A counter-top lettuce cutter stands over a food pan on four legs. This one serves two diagonal corners. Measure x outwards from the frame's seat face, y from the bolt towards the foot, z from the counter, in mm.

Requirements:
- The frame offers a flat seat at x 0, from y −24 to 15 and z 172 to 201, and a flat underside at z 172 that runs inwards to x −14.
- An M8 x 25 bolt with a 1.6 washer enters the frame at y 0, z 187; the thread there is 15 deep.
- A rubber foot is centred at (38, 121). Its bore is Ø10.8, from z 12 to z 30, and it must stay on when the cutter is lifted.
- A pan slides past with its side at x 21.5, up to z 100.
- The foot pushes up with 125 N.
- Wet, washed by hand, light to carry.
- 6,000 a year.

The foot is 121 mm from the bolt, so 125 N turns the leg with 15 N·m. I don't leave that to friction under one bolt. A shoulder reaches 6 mm under the frame, and its front edge, about 14 mm from the bolt, takes 15/0.014 ≈ 1.1 kN. It also carries the downward load.

The leg drops from the seat, cranks outwards, then slants to the foot. A die-cast shape in aluminium A356 gives this without welding and stays light. The section is a web with a rib along one edge. In the slanting part the web is 9 mm thick; the rib, measured square to its faces, is about 5 mm at its root and 4 mm at its tip. Both die halves leave it with 2 to 4° of draft: about 2° at the top of the pad and the shoulder, 2.7° in the slanting part. The toe comes nearest to the pan, at x 26.5, which leaves 5 mm.

The pad is milled to 10.5 mm, so 12.9 mm of the bolt engages. The hole is 9 mm, with a 19 mm spotface for the washer.

The toe ends in a Ø12 peg with a 13.2 mm barb, which stretches the foot's bore and grips it.

The model, in CadQuery:

```python
"""Leg."""

import cadquery as cq
from math import radians, tan

DRAFT, STOCK, EDGE_R, BLEND_R = 2, 1, 2, 1.5
SLOPE = tan(radians(DRAFT))
SEAT_Z = 210
FRAME_H = 38
PAD_X = 111
PAD_W = 40
BOLT_Y = 88
BOLT_Z = -23
FOOT_X, FOOT_Y = 149, 209  # a GN 1/2 food pan, 265 wide and 100 deep, slides in between the legs
TOE = (FOOT_X - PAD_X, FOOT_Y - BOLT_Y)
LEG_DRAFT, LEG_TOP, LEG_PAD_T, LEG_HOLE, SPOTFACE_D = 4, 201, 10.5, 9, 19
LEG_SECTIONS = [  # z; x of back, web and rib; y of rib's back, rib's face and web's edge; radius of that edge
    (LEG_TOP + 1, -6, 11, 24, -24, -17, 15, 2),
    (171, -6, 11, 24, -24, -17, 15, 2),
    (164, -4, 11, 24, -24, -17, 23, 2),
    (159, 1, 13.5, 28, -21, -13, 28.5, 2),
    (139, 21, 32.5, 48, 1, 9, 50, 2),
    (132, 27, 36, 49, 9, 17, 57.5, 2),
    (72, 27, 36, 49, 75, 83, 121, 2),
    (64, 27.5, 37.5, 49, 84, 92, 129, 6),
    (45, 27.5, 40, 48.5, 105, 113, 129.5, 8),
    (40, 31.5, 40, 45, 113, 120, 127, 5),
]
TOE_D, TOE_Z, TOE_H, TOE_R, PEG_D, PEG_Z, PEG_TOP = 23, 39.5, 6.5, 4.5, 12, 12, 35
PEG_BARB = 0.6
PEG_BARB_Z = 18


def leg_section(back, web, rib, y0, y1, y2, nose):
    slope = tan(radians(LEG_DRAFT))
    parting = web - EDGE_R
    heel = (back, y0 + slope * (parting - back))
    edge = (back, y2 - slope * (web - back))
    return (
        cq.Sketch()
        .polygon([heel, (parting, y0), (rib, y0 + slope * (rib - parting)),
                  (rib, y1 - slope * (rib - web)), (web, y1), (web, y2), edge, heel])
        .vertices(">>X or >>X[-2]").fillet(EDGE_R).reset()
        .vertices(cq.selectors.NearestToPointSelector((*heel, 0))).fillet(EDGE_R).reset()
        .vertices(cq.selectors.NearestToPointSelector((*edge, 0))).fillet(nose).reset()
    )


def leg_casting():
    shoulder, pad, peg = SEAT_Z - FRAME_H + STOCK, LEG_PAD_T, PEG_D / 2
    sections = [leg_section(*sizes).moved(cq.Location(cq.Vector(0, 0, z))) for z, *sizes in LEG_SECTIONS]
    leg = cq.Workplane("XY").placeSketch(*sections).loft(ruled=True)

    head = (  # shoulder, pad and the rib's sloping end
        cq.Sketch()
        .polygon([(-pad, shoulder - SLOPE * pad), (-STOCK, shoulder), (-STOCK, LEG_TOP - SLOPE * pad), (pad, LEG_TOP),
                  (3 * pad, LEG_TOP - 2 * pad), (3 * pad, SEAT_Z), (-pad, SEAT_Z), (-pad, shoulder - SLOPE * pad)])
        .vertices(cq.selectors.NearestToPointSelector((-STOCK, shoulder, 0))).fillet(BLEND_R).reset()
    )
    leg = leg.cut(cq.Workplane("XZ", origin=(0, PAD_W, 0)).placeSketch(head).extrude(2 * PAD_W))

    toe = (
        cq.Sketch()
        .polygon([(0, PEG_Z), (peg - PEG_BARB, PEG_Z), (peg + PEG_BARB, PEG_BARB_Z), (peg, PEG_BARB_Z + PEG_BARB / 2),
                  (peg, PEG_TOP), (TOE_D / 2, TOE_Z), (TOE_D / 2, TOE_Z + TOE_H), (0, TOE_Z + 2 * TOE_H), (0, PEG_Z)])
        .vertices(">>Y[-2] or >>Y[-3] or >>Y[-4]").fillet(TOE_R).reset()
    )
    return leg.union(cq.Workplane("XZ", origin=(*TOE, 0)).placeSketch(toe).revolve(360, (0, 0, 0), (0, 1, 0)))


casting = leg_casting()
frame = cq.Workplane("XY", origin=(0, 0, SEAT_Z - FRAME_H)).box(PAD_W, 2 * PAD_W, FRAME_H, centered=(False, True, False))
bolt = cq.Workplane("YZ", origin=(LEG_PAD_T, 0, SEAT_Z + BOLT_Z))
leg = (
    casting
    .cut(frame.translate((-PAD_W, 0, 0)))
    .cut(bolt.circle(SPOTFACE_D / 2).extrude(2 * STOCK))
    .cut(bolt.circle(LEG_HOLE / 2).extrude(PAD_W, both=True))
)

result = leg
```
